A hand-operated disconnector turns on 20 mm steel shafts that run between two 4 mm steel walls. Levers are welded to each shaft between the walls, so it is laid sideways into open slots, 24 wide; this part then has to locate it in each wall. From the shaft's axis, the wall has M6 threads 27 mm to either side, across the slot. Its outer face is flat for 20 mm toward a bend; toward the slot's mouth the wall ends after 22 mm in one frame and 13 in another, with free space beyond. The shaft turns up to 90 degrees, a few dozen times a year, indoors and with little care. The drive pulls with up to 5 kN on an overhung lever, which puts 6.2 kN on the nearer wall. Yearly need: 3200.

Because the shaft can't be threaded through a closed hole in the wall, the bearing is a separate plate that slides over the shaft's end and closes the slot from outside.

Phosphor bronze runs on steel with little grease and doesn't rust. The outline, 36 x 70 with 6 mm corners, is cut from 6 mm plate; the bore is then machined to 20.1, which leaves 0.1 mm of play. The width of 36 stays clear of the bend; in the frame with the lower wall its edge overhangs by 5 mm.

The load presses on 20 x 6 mm: 6200 / 120 = 52 MPa, acceptable for slow and rare turns. A 3 mm plate would double that. Beside the bore two webs of about 8 x 6 remain, and a pull along the plate gives them 65 MPa.

Two 6.6 holes, 54 apart, take the M6 screws. Their clearance lets the plate find the shaft's line before they are tightened.

The model, in CadQuery:

```python
"""Bearing plate."""

import cadquery as cq

CLEAR = {4: 4.5, 5: 5.5, 6: 6.6, 8: 9, 10: 11, 12: 13}
SHAFT_D = 20
BEARING_PLAY = 0.1
BEARING_T = 6
BEARING_SCREWS = 27

result = (
    cq.Workplane("YZ")
    .box(36, 2 * BEARING_SCREWS + 16, BEARING_T)
    .edges("|X")
    .fillet(6)
    .faces(">X")
    .workplane(origin=(0, 0, 0))
    .hole(SHAFT_D + BEARING_PLAY)
    .faces(">X")
    .workplane(origin=(0, 0, 0))
    .pushPoints([(0, -BEARING_SCREWS), (0, BEARING_SCREWS)])
    .hole(CLEAR[6])
)
```
